Each gripper needs a place for its type code, which is added later; we ship 1,500 a year. The place is a flat, matt anodised aluminium face, 34 mm wide and 38.5 mm long from the rear edge.

Two switch grooves run forward from that edge for 36 mm, centred 6.8 mm either side of the middle, with mouths 3 mm wide. Switches slide along them and must not catch on anything. That leaves a clear strip 10.6 mm wide between the mouths. Another machine part may be bolted flat against the same face, so keep the height to a minimum. Expect oil mist and wiping with a rag.

A thin adhesive strip is enough, and it leaves the anodised face whole. I choose polyester film, which stands oil and wiping better than paper, cut on a steel-rule die.

The strip is 26.2 x 5.2 mm. Centred between the grooves, it keeps 2.7 mm from each mouth, so a label stuck on slightly askew still does not reach a switch. At 0.1 mm thick it hardly lifts a part bolted over it. The corners have a 0.5 mm radius, since sharp ones would be the first to peel when wiped.

The part in FreeCAD (millimetres):

```python
"""Label. Origin: the middle of the glued side, 16.5 mm from the face's rear edge and midway between the grooves; x runs forward along them, z out of the face."""

import FreeCAD as App
import Part
from FreeCAD import Vector

LABEL_L = 26.2
LABEL_W = 5.2
LABEL_T = 0.1
LABEL_R = 0.5

label = Part.makeBox(LABEL_L, LABEL_W, LABEL_T, Vector(-LABEL_L / 2, -LABEL_W / 2, 0))
corners = [
    e
    for e in label.Edges
    if abs(e.Vertexes[0].X - e.Vertexes[1].X) < 1e-6
    and abs(e.Vertexes[0].Y - e.Vertexes[1].Y) < 1e-6
]
label = label.makeFillet(LABEL_R, corners)

result = label
Part.show(result)
```
